People in the aisle should see from the front and from the side what the robot is about to do, so each rounded corner of its body gets a light. You're designing the window that spreads the light.

The datum is the centre of the corner's arc. The steel wall is 3 mm thick with an outer radius of 58 mm, and runs on straight at both ends of the quarter circle. A slot in it is 11 mm high and extends 15 mm along each straight. An adhesive LED strip, 8 mm high and 3 mm thick, will be stuck to your part's inner face, and needs a smooth curve without steps. The part goes in from outside.

Nothing may stand more than 5 mm proud of the wall, because racks pass close by. Single LEDs shouldn't show as dots. Indoor use, no load beyond a wipe with a cloth. Four per robot, 800 a year.

An injection-moulded lens would need a tool for only 800 pieces a year. The shape has the same outline through its whole height, so it can be laser-cut from 10 mm opal acrylic sheet. The opal material hides the separate LEDs, and the cut leaves a smooth edge for the strip.

Seen from above, the lens is a curved band with a step. The inner part reaches from radius 52 to 58 mm. It passes through the wall and stands 3 mm inside it, where the strip finds its face. Its straight ends are 14 mm long, 1 mm short of the slot's. At 10 mm high it also has 0.5 mm above and below.

The outer part stands 2.5 mm proud, so light leaves it around the whole corner. Its ends are 21 mm long, and so overlap the wall beyond the slot. These overlaps stop the lens at the right depth and give the glue a surface.

CAD program (CadQuery, mm):

```python
"""Light lens."""

import math

import cadquery as cq

BODY_R = 58
LIGHT_H = 10
LIGHT_LEG = 21
LIGHT_PROUD = 2.5
LIGHT_SLOT_LEG, LIGHT_DEPTH, LIGHT_PLAY = 15, 6, 1


def corner_band(inner, outer, leg):
    """A band round a corner's centre, with a straight leg at each end."""
    c = math.sqrt(0.5)
    return (
        cq.Workplane("XY")
        .moveTo(outer, -leg)
        .lineTo(inner, -leg)
        .lineTo(inner, 0)
        .threePointArc((inner * c, inner * c), (0, inner))
        .lineTo(-leg, inner)
        .lineTo(-leg, outer)
        .lineTo(0, outer)
        .threePointArc((outer * c, outer * c), (outer, 0))
        .close()
    )


lens = corner_band(BODY_R, BODY_R + LIGHT_PROUD, LIGHT_LEG).extrude(LIGHT_H)
lens = lens.union(
    corner_band(BODY_R - LIGHT_DEPTH, BODY_R, LIGHT_SLOT_LEG - LIGHT_PLAY).extrude(LIGHT_H)
)

result = lens
```
